Passers-by must not be able to undo the nuts on the bolted lid of an outdoor transformer tank, nor should rain stand on them, so the lid needs a removable cover that can be undone only from a locked cabinet behind the tank's rear panel. Taking heights from the lid's upper face, the lid studs end at 16 mm and three stiffening ribs at 25 mm, two props at 27.5 mm carry the cover, the tank rim's lower edge is at −19 mm, and the panel has three 6.6 mm holes at 57 mm, one in the middle and one 450 mm to each side. The rim reaches 577 mm to each side of the middle and 612 mm forward of the panel, and 600 mm from the middle the arms of the lifting hooks rise to −33 mm and climb further out; 300 covers are needed a year.

The cover has to hide a seam all round yet offer no fastener outside. I fold it from one 1.5 mm DC01 sheet, laser-cut and painted: a flat top, skirts on three sides and an upstand at the rear.

- The 49 mm upstand lies against the panel and has three 6 mm holes for pressed-in M6 studs. These pass through the panel, so their nuts are inside the locked cabinet.
- The top rests on the props and clears the lid studs by 11.5 mm and the ribs by 2.5 mm.
- The skirts are 56 mm deep. They end 8 mm below the rim, which hides the joint, and 6 mm above the hook arms.
- At 1,200 × 635 mm the cover leaves 21.5 mm between rim and skirt, open below, so water can drain and air can dry the seam.
- The skirts run on into the front corners and leave only 0.2 mm between them.

CAD program (OpenSCAD, mm):

```openscad
// Lid cover. Hides the lid's nuts; its upstand is bolted from inside the locked cabinet.
// z = 0 is the cover's upper face, 29 mm above the lid's; y = 0 is the panel's face, and the front skirt lies toward -y.

$fn = 96;
eps = 0.01;

SHEET = 1.5;
FOLD = 2 * SHEET;  // outside radius of a bend
COVER_X = 600;
COVER_D = 635;
SKIRT = 56;
CORNER_GAP = 0.2;  // between two skirts that are folded in turn
UPSTAND_X = 578;
UPSTAND_H = 49;
COVER_STUD_XS = [-450, 0, 450];
COVER_STUD_H = 28;
SIDES = [-1, 1];

// Points of an arc about c, from angle a to angle b.
function arc(c, r, a, b, n = $fn / 4) =
    [for (i = [0 : n]) let (t = a + (b - a) * i / n) c + r * [cos(t), sin(t)]];

// Section from the upstand over the top to the front skirt.
module lengthwise() {
    back = [-FOLD, SHEET];
    front = [FOLD - COVER_D, -FOLD];
    polygon(concat(
        [[-SHEET, UPSTAND_H]],
        arc(back, SHEET, 0, -90),
        arc(front, FOLD, 90, 180),
        [[-COVER_D, -SKIRT], [SHEET - COVER_D, -SKIRT]],
        arc(front, SHEET, 180, 90),
        arc(back, FOLD, -90, 0),
        [[0, UPSTAND_H]]
    ));
}

// Section of a folded channel that stands on its legs on the x axis.
module trough(width, depth, t) {
    right = [width / 2 - 2 * t, depth - 2 * t];
    left = [-right[0], right[1]];
    polygon(concat(
        [[width / 2, 0]],
        arc(right, 2 * t, 0, 90),
        arc(left, 2 * t, 90, 180),
        [[-width / 2, 0], [t - width / 2, 0]],
        arc(left, t, 180, 90),
        arc(right, t, 90, 0),
        [[width / 2 - t, 0]]
    ));
}

difference() {
    union() {
        difference() {
            translate([FOLD - COVER_X, 0, 0])
                rotate([90, 0, 90])
                    linear_extrude(2 * (COVER_X - FOLD))
                        lengthwise();
            for (s = SIDES)
                translate([s * COVER_X, 0, 0])
                    cube([2 * (COVER_X - UPSTAND_X), 2 * FOLD, 2 * (UPSTAND_H + eps)], center = true);
        }

        translate([0, -FOLD, -SKIRT])
            rotate([90, 0, 0])
                linear_extrude(COVER_D - 2 * FOLD)
                    trough(2 * COVER_X, SKIRT, SHEET);

        // the skirts run on to close the corners
        translate([-COVER_X, -COVER_D, -SKIRT])
            cube([2 * COVER_X, SHEET, SKIRT - FOLD - SHEET]);
        for (x = [-COVER_X, COVER_X - SHEET])
            translate([x, SHEET + CORNER_GAP - COVER_D, -SKIRT])
                cube([SHEET, 2 * FOLD, SKIRT - FOLD - SHEET]);
    }

    for (x = COVER_STUD_XS)
        translate([x, 0, COVER_STUD_H])
            rotate([90, 0, 0])
                cylinder(d = 6, h = 4 * SHEET, center = true);
}
```
